Two of these parts hang under a lift's deck, one each side, and tie it to the vertical guides. Measured down from the deck's underside, each meets two guide blocks centred at 26 and 122 mm, 48 mm wide, with M6 threads on a 35 x 35 mm pattern; their mounting face is 114 mm from the lift's axis. Cross ties join front and back edges, 110 mm apart, with screws at 99 and 147 mm down. A rubber stop below must touch the foot after 4 mm of overrun; its top is 170 mm down in the lowest position. A 12 mm locking rod passes through, 133 mm down and 34 mm off centre. With the arm stretched out, about 350 N m reaches the pair from any direction. Each must sit repeatably under the deck. 40 a year, in dry clean air.

This is a flat plate with accurate faces, so I mill it from aluminium 6061-T6: 166 x 110 x 20 mm. The height puts its foot 4 mm above the rubber stop.

Half the moment, 175 N m, bends it across its thickness. Through the upper screw row, less two 10.5 mm counterbores, the section modulus is 89 x 20² / 6 = 5,930 mm³, which gives 30 MPa. Thickness is set as much by the screws: the M6 heads sink 6.5 mm and still clamp 13.5 mm of metal, and an M8 thread in the top edge keeps 6 mm on each side.

Two M8 threads, 80 mm apart, hold it to the deck, and an 8 mm dowel between them fixes its distance from the axis. Each side edge has two M6 threads for the ties. A 12.5 mm hole passes the locking rod.

CAD program (CadQuery, mm):

```python
"""Cheek. Its foot is at z = 0 and its top edge, under the deck, at z = 166; x and y start at the lift's axis.
The heights among the constants count from the underside of the lift's base plate."""

import math
import cadquery as cq


def four(x, y, centre=(0, 0)):
    return [(centre[0] + i * x, centre[1] + j * y) for i in (1, -1) for j in (1, -1)]


SOLID_TRAVEL = 10
PITCH = {3: 0.5, 4: 0.7, 5: 0.8, 6: 1, 8: 1.25, 10: 1.5, 16: 2}
TAP_DRILL = {3: 2.5, 4: 3.3, 5: 4.2, 6: 5, 8: 6.8, 10: 8.5, 16: 14}
CLEARANCE = {3: 3.4, 4: 4.5, 5: 5.5, 6: 6.6, 8: 9, 10: 11}
COUNTERBORE = {3: 6, 4: 7.5, 5: 9.5, 6: 10.5, 8: 14, 10: 17}
SINK = {3: 3.5, 4: 4.5, 5: 5.5, 6: 6.5, 8: 8.5, 10: 10.5}
DRILL_POINT = 140
GUIDE_H = 36
BLOCK_HOLES = four(17.5, 17.5)
STAGE_RAIL_X = 150
STAGE_BLOCKS = (96, 192)
LOCK_D, LOCK_Y, LOCK_Z, LOCK_RISE = 12.5, 34, 335, 125
FLOOR_Z = 26
FLOOR_T = 16
STAGE_Z = FLOOR_Z + FLOOR_T
DECK_Z = 218
CHEEK_X, CHEEK_T, CHEEK_Y, CHEEK_Z = STAGE_RAIL_X - GUIDE_H, 20, 55, STAGE_Z + SOLID_TRAVEL
CHEEK_MID = CHEEK_X - CHEEK_T / 2
CHEEK_SCREWS, CHEEK_DOWELS = [(CHEEK_MID, y) for y in (-40, 40)], [(CHEEK_MID, 0)]
TIE_Z = 62
TIE_H = 66
TIE_SCREWS = four(CHEEK_MID, 24)
TIE_MID = TIE_Z + TIE_H / 2


def sink(part, plane, spots, *section):
    """A round hole through (radius, depth) corners at each spot."""
    corners = [(0, 0)] + [(r, -depth) for r, depth in section]
    tool = cq.Workplane("XZ").polyline(corners).close().revolve(360, (0, 0, 0), (0, 1, 0)).val()
    return part.copyWorkplane(cq.Workplane(plane)).pushPoints(spots).cutEach(lambda loc: tool.moved(loc), True)


def point(diameter, depth):
    return (diameter / 2, depth), (0, depth + diameter / 2 / math.tan(math.radians(DRILL_POINT / 2)))


def tap(part, plane, spots, size, depth):
    """A blind thread, drilled two pitches deeper."""
    return sink(
        part, plane, spots,
        (size / 2, 0), (size / 2, depth), (TAP_DRILL[size] / 2, depth),
        *point(TAP_DRILL[size], depth + 2 * PITCH[size]),
    )


def ream(part, plane, spots, size, depth):
    return sink(
        part, plane, spots,
        (size / 2, 0), (size / 2, depth), (size / 2 - 0.1, depth),
        *point(size - 0.2, depth + 0.6),
    )


height = DECK_Z - CHEEK_Z
part = (
    cq.Workplane("XY")
    .center(CHEEK_MID, 0)
    .rect(CHEEK_T, 2 * CHEEK_Y)
    .extrude(height)
    .copyWorkplane(cq.Workplane("ZY", origin=(CHEEK_X - CHEEK_T, 0, 0)))
    .pushPoints([(z + dz - CHEEK_Z, y) for z in STAGE_BLOCKS for y, dz in BLOCK_HOLES])
    .cboreHole(CLEARANCE[6], COUNTERBORE[6], SINK[6])
    .copyWorkplane(cq.Workplane("YZ", origin=(CHEEK_X, 0, 0)))
    .pushPoints([(LOCK_Y, LOCK_Z - 2 * LOCK_RISE - CHEEK_Z)])
    .hole(LOCK_D)
)

top = cq.Plane(origin=(0, 0, height), xDir=(1, 0, 0), normal=(0, 0, 1))
part = tap(part, top, CHEEK_SCREWS, 8, 21)
part = ream(part, top, CHEEK_DOWELS, 8, 10)
for side in (1, -1):
    edge = cq.Plane(origin=(0, side * CHEEK_Y, TIE_MID - CHEEK_Z), xDir=(1, 0, 0), normal=(0, side, 0))
    part = tap(part, edge, [(x, z) for x, z in TIE_SCREWS if x > 0], 6, 12)

result = part
```
